A small four-wheeled teaching robot has a box body, and this part closes it from below and carries the battery and the motor driver. Positions are from the body's centre, x across and y to the rear, in mm.

- Two side members, 140 apart over their outsides, bear on it from x = 59 to 67 on each side, with M3 threads at (±64, ±54.5).
- End covers begin at y = ±78.3.
- A battery box of 155 g stands at (-30, 16.5). Its four M3 countersunk screws go in from above at x = -45 and -15, y = -6.75 and 39.75. No nut fits inside the box.
- A circuit board stands on four M3-tapped posts at x = 4 and 46, y = -19.5 and 52.5, screwed from below.
- The underside is 13 above the ground; nothing may hang more than 3 below it.
- Customers want a few spare M3 holes.
- Dry indoor use; 2,000 a year.

Everything here lies in one plane, so a flat plate does the job: 1.5 mm aluminium 6061-T6, laser-cut and powder coated. With no bends, the hard temper is no drawback.

The plate is 140 mm wide, to the outside of the side members, and 156 mm long, which leaves 0.3 mm to each end cover for coating and tolerance.

The battery box decides the one special feature. Its screws come from above, and 1.5 mm of aluminium would hold only three turns of M3 thread, so the four holes are 4.2 mm, for M3 clinch nuts pressed in from below. The nuts stand 1.5 mm under the plate, inside the 3 mm allowed. These holes are drilled and then masked during coating, so that the nuts seat in bare metal.

The eight holes for side members and board posts are 3.4 mm, which leaves room for the coat round an M3 screw. Four spare 3.3 mm holes lie at (±22, ±60).

CAD program (CadQuery, mm):

```python
"""Floor plate."""

import cadquery as cq

BODY_W = 140
SHEET = 1.5  # the plate's thickness
PLATE_L = 156
PLATE_R = 1.5
SCREW_X = 64
PLATE_SCREW_Y = 54.5
M3_CLEAR = 3.4
SPARE_HOLE = 3.3
FLOOR_HOLE_PITCH = (44, 120)  # spare holes in the floor
CELL_PITCH = 15.5
BOX_X, BOX_Y = -30, 16.5  # the battery box's middle, in the right half
BOX_SCREW_PITCH = (30, 3 * CELL_PITCH)  # between the cells, which clear the heads by over 1 mm
BOARD_W = 50
BOARD_X = BOARD_W / 2  # in the left half, beside the battery box
BOARD_SCREW_PITCH = (72, 42)
CLINCH_HOLE = 4.2


def grid(pitch, centre=(0, 0)):
    """The four corners of a rectangle."""
    return [(centre[0] + i * pitch[0] / 2, centre[1] + j * pitch[1] / 2) for j in (-1, 1) for i in (1, -1)]


PLATE_SCREWS = grid((2 * SCREW_X, 2 * PLATE_SCREW_Y))
BOX_SCREWS = grid(BOX_SCREW_PITCH, (BOX_X, BOX_Y))
BOARD_POSTS = grid(BOARD_SCREW_PITCH[::-1], (BOARD_X, BOX_Y))

floor = (
    cq.Workplane("XY")
    .rect(BODY_W, PLATE_L)
    .extrude(SHEET)
    .edges("|Z")
    .fillet(PLATE_R)
    .faces(">Z")
    .workplane(origin=(0, 0, SHEET))
    .pushPoints(PLATE_SCREWS + BOARD_POSTS)
    .hole(M3_CLEAR)
    .faces(">Z")
    .workplane(origin=(0, 0, SHEET))
    .pushPoints(BOX_SCREWS)  # for M3 clinch nuts
    .hole(CLINCH_HOLE)
    .faces(">Z")
    .workplane(origin=(0, 0, SHEET))
    .rarray(*FLOOR_HOLE_PITCH, 2, 2)
    .hole(SPARE_HOLE)
)

result = floor
```
